This shell holds motor, angle sensor and gear pin in line in a model-aircraft servo, in dry or damp air. Datum: lower face's centre, z up, +y to the lead. Sizes in mm.

- Covers: below, 12.0 x 23.4, with board props out to x ±4.86, y 10.56; above, at z 13.5, with 1.9 spigots 0.8 long at x ±4.4, y 10.15. Four 1.0 screws pass at x ±4.4, y ±10.15.
- Motor: 9.9, flats 8.0 apart facing y; axis y −6.2, front z 10.9, bush 3.8 x 0.8.
- Sensor: 9.2, flat 4.1 toward −y; axis y 5.4, front z 10.9, bush 3.0 x 0.8.
- Pin: 1.0, y −0.6, foot z 9.6, 9 N at the deck.
- Wheels: 9.7, on pin and sensor axes, from z 12.05.
- Board: 9.4 wide, y −1.95 to 10.45, top z 2.0.
- Lead: three 1.2 cores, leaving at +y on the lower face.

200,000 a year.

Three axes must keep their distances, so one mould half forms both bush seats (3.82 and 3.02 mm) and the pin's hole. The volume pays for that mould. ABS shrinks little and does not swell much in damp air.

A 1.0 mm deck at z 10.9 to 11.9 separates gears from motor and sensor. The pin's hole is 0.99 mm for a light press and 2.45 mm deep, in a block below the deck, which gives the press more length than the deck alone. A 0.15 mm boss round it keeps the lowest wheel off the deck.

The motor's pocket follows its flats, which take the reaction torque, and leaves walls of about 0.93 mm. The sensor's nest is 3.0 mm deep with a matching flat.

Four ribs end 0.15 mm above the board and keep it on its props. Two 1.94 mm sockets take the spigots. The lead leaves through a notch, where a rib bites 0.25 mm into the cores.

The model, in build123d:

```python
"""Middle case."""

import math
from build123d import *

case_w, case_l, corner_r = 12.0, 23.4, 1.2
draft_angle = 0.5
wall = 1.1
deck_t = 1.0
cover_h = 2.5
middle_h = 13.5
lead_in, inner_r = 0.3, 0.3
fit = 0.04  # on the diameter of pilots
seat_fit = 0.02  # on the diameter of the seats and journals that set the gears' centres
glue_gap = 0.1  # on the diameter
output_y, shaft_pitch = 5.4, 6.0
pin_y = output_y - shaft_pitch
seam_z = cover_h + middle_h
well_depth = 1.6  # the gear deck lies this far under the upper seam
deck_z = seam_z - well_depth
well_r = 4.96
spigot_d, spigot_h = 1.9, 0.8  # round the two rear screws
screw_x, screw_y = 4.4, 10.15
screw_hole_d = 1.12
screw_boss = 1.45  # from the screw's axis to the inner faces of its corner block
nest_h, partition_h, partition_t = 3.0, 6.0, 1.1  # below the deck
waist_x, waist_from_y, waist_end_y = 1.4, -1.05, 1.6  # coring between the two nests
nest_wall = 1.0
thrust_d, thrust_h = 2.2, 0.15
rib_x, rib_y, board_play = 4.1, 8.2, 0.15  # board stops
pinch = 0.25  # radius of the rib that grips the lead
stages = [(0.2, 9, 47), (0.2, 13, 47), (0.3, 9, 31), (0.4, 7, 23)]
end_play = 0.15
bore_chamfer = 0.15
centres = [module * (pinion + wheel) / 2 for module, pinion, wheel in stages]
motor_y = pin_y - centres[0]
pin_d = 1.0
pin_depth = 2.3
pin_grip = 0.01
motor_d = 9.9
motor_flats = 8.0
motor_bush_d = 3.8
nest_z = deck_z - deck_t  # where motor and potentiometer seat
pot_d = 9.2
pot_flat = 4.1
pot_bush_d = 3.0
board_t = 0.8
core_d = 1.2
slope = math.tan(math.radians(draft_angle))
UP = (Align.CENTER, Align.CENTER, Align.MIN)
DOWN = (Align.CENTER, Align.CENTER, Align.MAX)
screw_places = [(i * screw_x, j * screw_y) for j in (-1, 1) for i in (-1, 1)]
partition_y = motor_y + (motor_flats + fit + partition_t) / 2
board_stops = [(i, y) for y in (partition_y, rib_y) for i in (-1, 1)]


def level(z):
    return Plane.XY.offset(z)


def half_w(z):
    """Half the case's width at a height above the lower seam."""
    return case_w / 2 - z * slope


def half_l(z):
    return case_l / 2 - z * slope


def case_outline(z):
    with BuildSketch() as sketch:
        RectangleRounded(2 * half_w(z), 2 * half_l(z), corner_r - z * slope)
    return sketch.sketch


def flatted(d, flats):
    """A circle with two flats that face along y."""
    with BuildSketch() as sketch:
        Circle(d / 2)
        Rectangle(2 * d, flats, mode=Mode.INTERSECT)
    return sketch.sketch


def keyed(d, flat):
    """A circle with one flat, at that distance toward -y."""
    with BuildSketch() as sketch:
        Circle(d / 2)
        with Locations((0, -flat)):
            Rectangle(d, d, align=(Align.CENTER, Align.MAX), mode=Mode.SUBTRACT)
    return sketch.sketch


def corner_blocks(x, y, r, places=screw_places):
    """The case's corners beyond x and y, each with a round inner corner."""
    with BuildSketch() as sketch:
        with Locations(*[(math.copysign(x + case_w / 4, a), math.copysign(y + case_w / 4, b)) for a, b in places]):
            RectangleRounded(case_w / 2, case_w / 2, r)
    return sketch.sketch


def gear_room_outline():
    """The gears' room at the upper seam, ahead of the output's axis."""
    with BuildSketch() as sketch:
        with Locations((0, output_y)):
            Rectangle(2 * (half_w(middle_h) - wall), output_y + half_l(middle_h) - wall, align=(Align.CENTER, Align.MAX))
        add(corner_blocks(screw_x - screw_boss, screw_y - screw_boss, wall, screw_places[:2]), mode=Mode.SUBTRACT)
    return sketch.sketch


def funnel(d, size=lead_in):
    """The lead-in at the mouth of a hole that runs along +z."""
    return Solid.make_cone(d / 2 + size, d / 2, size)


seat, deck = nest_z - cover_h, deck_z - cover_h
opening = seat * slope
room_w, room_end = case_w - 2 * wall, case_l / 2 - wall
motor_end = motor_y - (motor_flats + fit) / 2 - opening
with BuildPart() as room:
    with BuildSketch():
        with Locations((0, motor_end)):
            Rectangle(room_w, room_end - motor_end, align=(Align.CENTER, Align.MIN))
    extrude(amount=seat, taper=draft_angle)
    # The potentiometer's nest and the pin's seat fill the room under the deck behind the motor
    with Locations((0, partition_y, seat - nest_h)):
        Box(case_w, case_l, nest_h, align=(Align.CENTER, Align.MIN, Align.MIN), mode=Mode.SUBTRACT)
    # Motor pocket
    with BuildSketch():
        with Locations((0, motor_y)):
            add(flatted(motor_d + fit + 2 * opening, motor_flats + fit + 2 * opening))
    pocket = extrude(amount=seat, taper=draft_angle, mode=Mode.PRIVATE)
    # Coring round the potentiometer's nest
    with BuildSketch(level(seat - nest_h)) as waist:
        with Locations((waist_x, waist_from_y)):
            Rectangle(half_w(middle_h) - wall - waist_x, waist_end_y - waist_from_y, align=(Align.MIN, Align.MIN))
        with Locations((0, output_y)):
            Circle((pot_d + glue_gap) / 2 + nest_wall, mode=Mode.SUBTRACT)
        fillet(waist.vertices(), inner_r)
        mirror(about=Plane.YZ)
    extrude(amount=nest_h)

with BuildPart() as case:
    extrude(case_outline(0), amount=middle_h, taper=draft_angle)
    add(room.part, mode=Mode.SUBTRACT)
    # Well for the two lowest wheels
    with BuildSketch(level(deck)):
        add(gear_room_outline())
        with Locations((0, pin_y), (0, output_y)):
            Circle(well_r)
    extrude(amount=well_depth, mode=Mode.SUBTRACT)
    # Partition behind the motor, and four ribs that keep the board on the cover's posts
    with BuildSketch(level(seat)):
        with Locations((0, partition_y)):
            Rectangle(case_w - wall, partition_t)
    extrude(amount=partition_h, dir=(0, 0, -1), taper=draft_angle)
    with BuildSketch(level(seat - nest_h)):
        with Locations(*[(i * (rib_x + case_w / 2 - wall / 2) / 2, y) for i, y in board_stops]):
            Rectangle(case_w / 2 - wall / 2 - rib_x, partition_t)
    extrude(amount=seat - nest_h - core_d - board_t - board_play, dir=(0, 0, -1), taper=draft_angle)
    add(pocket, mode=Mode.SUBTRACT)
    # Keyed nest of the potentiometer
    with BuildSketch(level(seat - nest_h)):
        with Locations((0, output_y)):
            add(keyed(pot_d + glue_gap, pot_flat + glue_gap / 2))
    extrude(amount=nest_h, mode=Mode.SUBTRACT)
    # Seats of the two bushes in the deck
    for y, d in ((motor_y, motor_bush_d + seat_fit), (output_y, pot_bush_d + seat_fit)):
        with Locations((0, y, seat)):
            Cylinder(d / 2, deck_t, align=UP, mode=Mode.SUBTRACT)
            add(funnel(d, bore_chamfer), mode=Mode.SUBTRACT)
    # Thrust boss and seat of the gear pin
    with Locations((0, pin_y, deck)):
        Cylinder(thrust_d / 2, thrust_h, align=UP)
    with Locations(Location((0, pin_y, deck + thrust_h), (180, 0, 0))):
        Cylinder((pin_d - pin_grip) / 2, pin_depth + thrust_h, align=UP, mode=Mode.SUBTRACT)
        add(funnel(pin_d - pin_grip, bore_chamfer), mode=Mode.SUBTRACT)
    # Sockets for the top case's spigots
    with Locations(*[(x, y, middle_h) for x, y in screw_places[2:]]):
        Cylinder((spigot_d + fit) / 2, spigot_h + end_play, align=DOWN, mode=Mode.SUBTRACT)
    # Screw ways, and the lead's notch with the rib that pinches it
    with Locations(*screw_places):
        Cone(screw_hole_d / 2 + middle_h * slope, screw_hole_d / 2, middle_h, align=UP, mode=Mode.SUBTRACT)
    with Locations((0, case_l / 2 - wall / 2)):
        Box(3 * core_d + fit, 2 * wall, core_d, align=UP, mode=Mode.SUBTRACT)
    with BuildSketch(Plane.YZ):
        with Locations((case_l / 2 - wall / 2, core_d)):
            Circle(pinch)
    extrude(amount=2 * core_d, both=True)

result = case.part
```
